Two soft-cased batteries lie on the tray of an underwater vehicle, held down by straps. When the vehicle hits a wall or is tipped on its end, they must not slide lengthwise. One stop stands at each end of each battery: four a year, all alike.

- Heavier battery: 0.8 kg. Allow 5 g, so 40 N against one stop.
- Narrower battery: 27 mm wide. The shorter one stands 45 mm high.
- Tray: 1.5 mm sheet with two 3.4 mm holes, 12 mm apart across the battery, their row 4.8 mm beyond its end. Screws come from below.
- The battery is lifted in and out from above at each charge.
- No sharp edge may catch the soft case on its way in.

A plain block does this job: 22 mm wide, 9 mm thick and 20 mm high. It is narrower than the slimmer battery, so it fits behind either. With its middle over the hole row, its face stands 0.3 mm from the battery, enough to lower it in freely.

I print it in PETG, which is softer than metal against the case and holds a tapping screw. Two 2.3 mm pilots, 10 mm deep, take 2.9 × 9.5 mm screws from below. These reach 8 mm into the block, so no nut is needed.

Even the shorter battery has its middle above the block's top, so in a knock it leans over and bears on the upper end of the block's face, 18.5 mm up, just below the chamfer. With 40 N acting there, the block tips about its lower edge, 4.5 mm from the screws. They pull 40 × 18.5 / 4.5 = 164 N together, about 82 N each. Over 5 mm of full thread, π × 2.9 × 5 = 46 mm², that is 1.8 MPa in shear, a small part of what printed PETG bears.

The upper edges are chamfered by 1.5 mm, to guide the battery in without cutting its wrap.

The model, in CadQuery:

```python
"""Pack stop. One stands at each end of each battery, so that the ties need only be snug."""

import cadquery as cq

PILOT = 2.3
STOP, STOP_SCREW_X, STOP_PILOT = (22, 9, 20), 6, 10
SIDES = (-1, 1)

stop = (
    cq.Workplane("XY")
    .box(*STOP, centered=(True, True, False))
    .faces(">Z")
    .edges()
    .chamfer(1.5)
)
pilots = (
    cq.Workplane("XY")
    .pushPoints([(s * STOP_SCREW_X, 0) for s in SIDES])
    .circle(PILOT / 2)
    .extrude(STOP_PILOT)
)

result = stop.cut(pilots)
```
